Between the lower ball bearing of a drone motor and the E-clip on its shaft there is a gap of 0.25 mm. Fill it so that 0.05 mm of play is left.

The shaft is 1.98 mm across. The bearing's inner ring turns with it and is 2.9 mm across; the face of the fixed outer ring begins at 4.2 mm, with a shield between them set 0.2 mm back. The clip turns with the shaft too. The piece carries load only if the bond between shaft and bearings fails, and then the rotor's lift of 1.3 N. The motor is open to outside air. 500,000 a year.

Gap less play gives the thickness: 0.2 mm. The rest follows from what turns. The washer must press on the inner ring alone, so it is 3.2 mm across: it reaches just past the ring's edge and stays 0.5 mm a side inside the outer ring's face. The shield is set back, so it isn't touched.

A 2.15 mm bore drops over the 1.98 mm shaft without care, and even fully off centre the washer keeps clear of the outer ring.

With 1.3 N at most, strength decides nothing. Brass strip comes in this gauge, stamps cleanly and doesn't rust in an open motor. One die pierces the bore, then blanks the outside; tumbling takes off the burr, which would otherwise eat up the 0.05 mm of play.

The part in build123d (millimetres):

```python
"""Shim."""

from build123d import *

SHIM_D = 3.2
SHIM_BORE = 2.15
SHIM_T = 0.2
ON_BASE = (Align.CENTER, Align.CENTER, Align.MIN)

with BuildPart() as shim:
    Cylinder(SHIM_D / 2, SHIM_T, align=ON_BASE)
    Hole(SHIM_BORE / 2)

result = shim.part
```
